- A spur wheel that drives a hollow shaft in a robot's elbow.
- Datum: the shaft's rear end face.
- Shaft end: 130 mm journal, 98 mm bore, eight M8 threads and two 8 mm dowel holes on a 114 mm circle. A bearing on the journal begins 12 mm ahead and is clamped through a 2 mm shim.
- Pinion: 25 teeth, module 4, 160 mm from the axis, 23 to 55 mm behind; ratio 2.2.
- A bearing of 165 mm outside, 18 wide, for the next shaft, lies 38 to 56 mm behind and needs a seat. That shaft is 95 mm across where it passes through.
- A neighbouring wheel with a 154 mm bore spans 20 mm behind to 10 mm ahead.
- Another pinion must be drawn past, 116 mm from the axis.
- Torque 1,300 N m, peak 2,600. Oil-proof case, greased. 400 a year; no tooth grinding.

Ratio and pinion give 55 teeth. Their tips end at 114 mm, so the other pinion passes with 2 mm to spare.

At the peak the teeth take 2,600 / 0.11 = 23.6 kN. Over a face of 31 mm at module 4 that is 190 MPa before the tooth-form factor, which calls for case-hardened 16MnCr5. The blank is turned, drilled, hobbed and hardened. The flanks stay as hardened, so 0.1 mm is taken off the teeth for distortion. Bearing seat, pilot and dowel holes are ground.

A neck of 142 mm reaches forward through the neighbour's bore, 6 mm clear. It centres on the journal over 10 mm, and its end presses the shim against the bearing. The rear is hollowed for the 165 mm bearing, with a 10 mm deeper recess for the screw heads. Between them stands a 28 mm web with screws and dowels. Its 97 mm bore clears the inner shaft by 1 mm all round.

CAD program (build123d, mm):

```python
"""Middle wheel. z runs forward along the shaft, whose rear end face lies at z = -112."""

import math
from collections import namedtuple
from build123d import *

def sin(degrees):
    return math.sin(math.radians(degrees))


def cos(degrees):
    return math.cos(math.radians(degrees))


def polar(radius, degrees):
    return radius * cos(degrees), radius * sin(degrees)


def circle_of(count, diameter, first=0):
    return [polar(diameter / 2, first + 360 * k / count) for k in range(count)]


def corners_of(width, depth, x=0, y=0):
    return [(x + i * width / 2, y + j * depth / 2) for i, j in ((-1, -1), (1, -1), (1, 1), (-1, 1))]


def up(z):
    """A face at height z that looks up."""
    return Pos(0, 0, z)


def down(z):
    """A face at height z that looks down."""
    return Pos(0, 0, z) * Rot(180, 0, 0)


def turn(degrees):
    return Rot(0, 0, degrees)


CLEARANCE = {3: 3.4, 4: 4.5, 5: 5.5, 6: 6.6, 8: 9, 10: 11, 12: 13.5, 16: 17.5, 20: 22}
COUNTERBORE = {6: 11, 8: 15, 10: 18, 12: 20, 16: 26, 20: 40}
DRILL_POINT, JIG_POINT = 0.18, 0.3  # length of a 140 and a 118 degree point, in diameters
FIT = 0.02
PRESS = 0.01  # radial interference of a bearing ring in its seat
SHIM = 2  # shims are ground to suit when they are fitted
Holes = namedtuple("Holes", "face spots kind d depth through sink_d sink pitch point", defaults=[DRILL_POINT])
Flat = namedtuple("Flat", "face width depth height")  # a rectangular floor
FLAT_CORNER = 40


def cleared(face, spots, size, depth, sink=0):
    return Holes(face, spots, "drill", CLEARANCE[size], depth, True, COUNTERBORE[size] if sink else 0, sink, 0)


def reamed(face, spots, d, depth, through=False):
    return Holes(face, spots, "ream", d, depth, through, 0, 0, 0)


Bearing = namedtuple("Bearing", "bore outer width cone", defaults=[None])  # radii; the slope of an outer race that has no shoulders
MIDDLE_BEARING = Bearing(65, 82.5, 18)  # 61826-2RS; their seals keep the gear case's grease out of the tubes
Gear = namedtuple("Gear", "module teeth start end")
BACKLASH = 0.1  # off each gear's teeth


def tip(gear):
    return gear.module * (gear.teeth + 2) / 2


REAR_BEARING_AT = -100
WHEEL_MODULE = 4
WHEEL_TEETH = {4: 60, 5: 55, 6: 50}
MIDDLE_REAR = -112
MIDDLE_BORE = 49
WHEEL_BEARING_AT = -168
MIDDLE_BOLTS = circle_of(8, 114)
MIDDLE_DOWELS = circle_of(2, 114, 22.5)
WHEEL_4, WHEEL_5, WHEEL_6 = (Gear(WHEEL_MODULE, teeth, *span) for teeth, span in zip(WHEEL_TEETH.values(), ((-132, -102), (-167, -136), (-198, -171))))
WHEEL_FLOOR = WHEEL_BEARING_AT + MIDDLE_BEARING.width
WHEEL_5_BLANK = [(MIDDLE_BEARING.outer - PRESS, WHEEL_5.start, 1), (tip(WHEEL_5), WHEEL_5.start, 1), (tip(WHEEL_5), WHEEL_5.end, 1), (71, WHEEL_5.end, -2), (71, REAR_BEARING_AT - SHIM, 0.5), (MIDDLE_BEARING.bore + FIT, REAR_BEARING_AT - SHIM, 0.5), (MIDDLE_BEARING.bore + FIT, MIDDLE_REAR), (MIDDLE_BORE - 0.5, MIDDLE_REAR), (MIDDLE_BORE - 0.5, WHEEL_FLOOR + 10), (77, WHEEL_FLOOR + 10, -2), (77, WHEEL_FLOOR), (MIDDLE_BEARING.outer - PRESS, WHEEL_FLOOR)]
WHEEL_5_HOLES = cleared(down(WHEEL_FLOOR + 10), MIDDLE_BOLTS, 8, MIDDLE_REAR - WHEEL_FLOOR - 10)
WHEEL_5_DOWEL_HOLES = reamed(WHEEL_5_HOLES.face, MIDDLE_DOWELS, 8, WHEEL_5_HOLES.depth, True)


def rounded_off(corners):
    """An outline with its chamfers and radii worked out: (u, v, radius of the arc that ends here; positive turns left)."""
    points = []
    for before, corner, after in zip([corners[-1], *corners], corners, [*corners[1:], corners[0]]):
        at, size = Vector(*corner[:2]), corner[2] if len(corner) > 2 else 0
        if not size:
            points.append((at.X, at.Y, 0))
            continue
        back, ahead = ((Vector(*other[:2]) - at).normalized() for other in (before, after))
        reach = size if size > 0 else -size / math.tan(math.acos(back.dot(ahead)) / 2)
        start, end = at + back * reach, at + ahead * reach
        points += [(start.X, start.Y, 0), (end.X, end.Y, 0 if size > 0 else math.copysign(size, ahead.cross(back).Z))]
    return points


def sketch(corners, place=Plane.XY):
    points = rounded_off(corners)
    with BuildSketch() as drawn:
        with BuildLine():
            for start, end in zip([points[-1], *points], points):
                if end[2]:
                    RadiusArc(start[:2], end[:2], -end[2])
                else:
                    Line(start[:2], end[:2])
        make_face()
    return place * drawn.sketch.face()


def section(corners, place=Location()):
    return place * sketch(corners, Plane.XZ)


def axis_of(place):
    return Axis(place.position, Plane(place).z_dir)


def spin(corners, place=Location(), mode=Mode.ADD):
    """Revolves a half section about the z axis of a place."""
    return revolve(section(corners, place), axis_of(place), mode=mode)


def pilot_drill(holes):
    """Diameter and full depth of the drill that comes first."""
    d = {"tap": round(holes.d - holes.pitch + 0.01, 1), "ream": round(holes.d) - (0.2 if holes.d <= 13 else 0.5), "drill": holes.d}[holes.kind]
    return d, holes.depth + (0 if holes.through else {"tap": 2 * holes.pitch, "ream": int(holes.point != JIG_POINT), "drill": 0}[holes.kind])


def hole_section(holes):
    radius, (drill, depth) = holes.d / 2, pilot_drill(holes)
    mouth = [(0, 1), (holes.sink_d / 2, 1), (holes.sink_d / 2, -holes.sink), (radius, -holes.sink)] if holes.sink else [(0, 1), (radius, 1)]
    if holes.through:
        return [*mouth, (radius, -depth), (0, -depth)]
    step = [(drill / 2, -holes.depth), (drill / 2, -depth)] if depth > holes.depth else []
    return [*mouth, (radius, -holes.depth), *step, (0, -depth - holes.point * drill)]


def machine(*features):
    """Cuts seats, flats and holes into the part that is being built."""
    for feature in features:
        if isinstance(feature, Holes):
            tool = spin(hole_section(feature), mode=Mode.PRIVATE).solid()
            add([feature.face * Pos(x, y, 0) * tool for x, y in feature.spots], mode=Mode.SUBTRACT)
        elif isinstance(feature, Flat):
            floor = sketch([(x, y, -FLAT_CORNER) for x, y in corners_of(feature.width, feature.depth)], feature.face)
            extrude(floor, feature.height, dir=Plane(feature.face).z_dir, mode=Mode.SUBTRACT)
        else:
            face, radius, height, _, lead = feature
            spin([(0, 0), (radius, 0), *[(radius, height - lead)] * bool(lead), (radius + lead, height), (0, height)], face, Mode.SUBTRACT)


def spur_gaps(gear):
    """The gaps between 20 degree involute teeth; a tooth lies on +x."""
    pitch = gear.module * gear.teeth / 2
    base, root, top = pitch * cos(20), pitch - 1.25 * gear.module, tip(gear) + 0.5

    def flank(radius, side):
        roll = math.acos(min(1, base / radius))
        half = (math.pi * gear.module / 2 + BACKLASH) / (2 * pitch) + math.tan(roll) - roll - math.tan(math.radians(20)) + math.radians(20)
        return polar(radius, side * math.degrees(half))

    def foot(share, side):
        """The curve that the corner of the hob leaves below the involute."""
        centre = Vector(-1, share * cos(20) / sin(20)) * 1.05 * gear.module
        cut = Vector(pitch, 0) + centre + centre.normalized() * 0.2 * gear.module
        return polar(cut.length, side * math.degrees(math.atan(cut.Y / cut.X) - (centre.Y - 0.19 * gear.module - BACKLASH / 2) / pitch))

    with BuildSketch() as gap:
        with BuildLine():
            for side in (-1, 1):
                ThreePointArc(foot(0, side), foot(0.17, side), foot(0.45, side))
                ThreePointArc(foot(0.45, side), foot(0.7, side), foot(1, side))
                ThreePointArc(foot(1, side), flank((2 * math.hypot(*foot(1, side)) + pitch) / 3, side), flank(pitch, side))
                ThreePointArc(flank(pitch, side), flank((pitch + top) / 2, side), flank(top, side))
            Line(foot(0, -1), foot(0, 1))
            Line(flank(top, -1), flank(top, 1))
        make_face()
    return [up(gear.start) * turn((k + 0.5) * 360 / gear.teeth) * gap.sketch.face() for k in range(gear.teeth)]


def cut_teeth(gear):
    extrude(spur_gaps(gear), gear.end - gear.start, dir=(0, 0, 1), mode=Mode.SUBTRACT)


def wheel(blank, gear, *holes):
    with BuildPart() as part:
        revolve(section(blank), Axis.Z)
        cut_teeth(gear)
        machine(*holes)
    return part.part


result = wheel(WHEEL_5_BLANK, WHEEL_5, WHEEL_5_HOLES, WHEEL_5_DOWEL_HOLES)
```
